The battery bay in the back of an ABS transmitter needs a cover. One per set, 40,000 a year.

Datum: the centre of the recess's lower edge, on its seat; measure up, and inward to the case.
- The recess is 70 mm wide, 80.1 mm high and 2 mm deep, with 1.5 mm corners. The bay inside it is 64 mm wide.
- Below the lower edge, 21 mm either side of centre, are two pockets behind the case's skin. At the seat they are 11.8 mm wide and reach 3.8 mm down, and they widen inward by 1° a side.
- A brass M2.5 insert sits at 73.2 mm up, on the centreline. The screw is M2.5 × 6.
- The holder with eight AA cells weighs 208 g and may press outward with 20 N in a knock.
- Owners change cells in the field, so one screw at most, and the cover should be easy to push with a thumb.

With one screw allowed, the lower edge must hold itself. Two tongues, 11 mm wide and 1.8 mm thick, hook 2.6 mm behind the case's skin, and the M2.5 screw at the top does the rest through a 2.8 mm hole.

The plate is 69.4 × 76.4 mm and fills the 2 mm recess flush. It stops 3.4 mm short of the recess's top, so with the screw out it slides up past the tongues' 2.6 mm hook and lifts off. Four shallow grooves, 18 mm long and 0.4 mm deep, give the thumb a hold.

ABS matches the case and moulds to this shape in a simple tool, since the flat tongues reach past the plate's edge without an undercut. Pressed outward with 20 N, the plate hangs between tongues and screw, some 74 mm apart. Its middle sees at most 20 N × 74 mm / 4 = 370 N·mm, or 8 MPa at 2 mm thick. So it needs no ribs, and the cells keep their full depth.

CAD program (build123d, mm):

```python
"""Cell door. Its origin is level with its seat, 16.3 mm below the recess's lower edge; y is up, z into the case."""

from build123d import *

DRAFT = 1.0  # plastics
CUT = Mode.SUBTRACT
WALL = 2.0
CELL_BAY = (64, 61.4)
CELL_BAY_Y = 53.7
GUTTER = (56, 6.7)
DOOR_TONGUE_X = 21
DOOR_TONGUE = (11, 6.8, 1.8)
DOOR_HOOK = 2.6
DOOR_SCREW_Y = 89.5


def drafted(plane, outline, depth, draft=DRAFT, radius=0):
    """A prism over a polygon that narrows away from the plane: a boss, a rib, or the steel of a pocket."""
    turning = sum(a[0] * b[1] - b[0] * a[1] for a, b in zip(outline, outline[1:] + outline[:1]))
    face = Face(Wire.make_polygon([(*p, 0) for p in (outline if turning > 0 else outline[::-1])]))
    face = plane * (face.fillet_2d(radius, face.vertices()) if radius else face)
    return Solid.extrude_taper(face, plane.z_dir * depth, draft) if draft else Solid.extrude(face, plane.z_dir * depth)


def span(x0, x1, y0, y1):
    return [(x0, y0), (x1, y0), (x1, y1), (x0, y1)]


def about(x, y, width, height):
    return span(x - width / 2, x + width / 2, y - height / 2, y + height / 2)


def up(z):
    return Plane.XY.offset(z)


def block(outline, z0, z1, draft=DRAFT, radius=0):
    """A prism from z0 that narrows toward z1, upward or downward."""
    if z1 > z0:
        return drafted(up(z0), outline, z1 - z0, draft, radius)
    return drafted(Plane((0, 0, z0), (1, 0, 0), (0, 0, -1)), [(x, -y) for x, y in outline], z0 - z1, draft, radius)


LEFT, RIGHT = -1, 1
SIDES = (LEFT, RIGHT)
DOOR_TOP = DOOR_SCREW_Y + 3.5
BAY_FOOT = CELL_BAY_Y - CELL_BAY[1] / 2 - GUTTER[1]

with BuildPart() as door:
    add(block(span(-34.7, 34.7, BAY_FOOT + 0.3, DOOR_TOP), 0, -WALL, DRAFT, 1.5))
    add([block(about(side * DOOR_TONGUE_X, BAY_FOOT - DOOR_HOOK + DOOR_TONGUE[1] / 2, *DOOR_TONGUE[:2]), 0, DOOR_TONGUE[2], 5, 1) for side in SIDES])  # tongues
    with Locations((0, DOOR_SCREW_Y)):
        Hole(1.4)
    with BuildSketch(up(-WALL)):  # thumb grip
        with Locations((0, DOOR_SCREW_Y - 14)), GridLocations(1, 3, 1, 4):
            SlotOverall(18, 1.2)
    extrude(amount=0.4, mode=CUT)

result = door.part
```
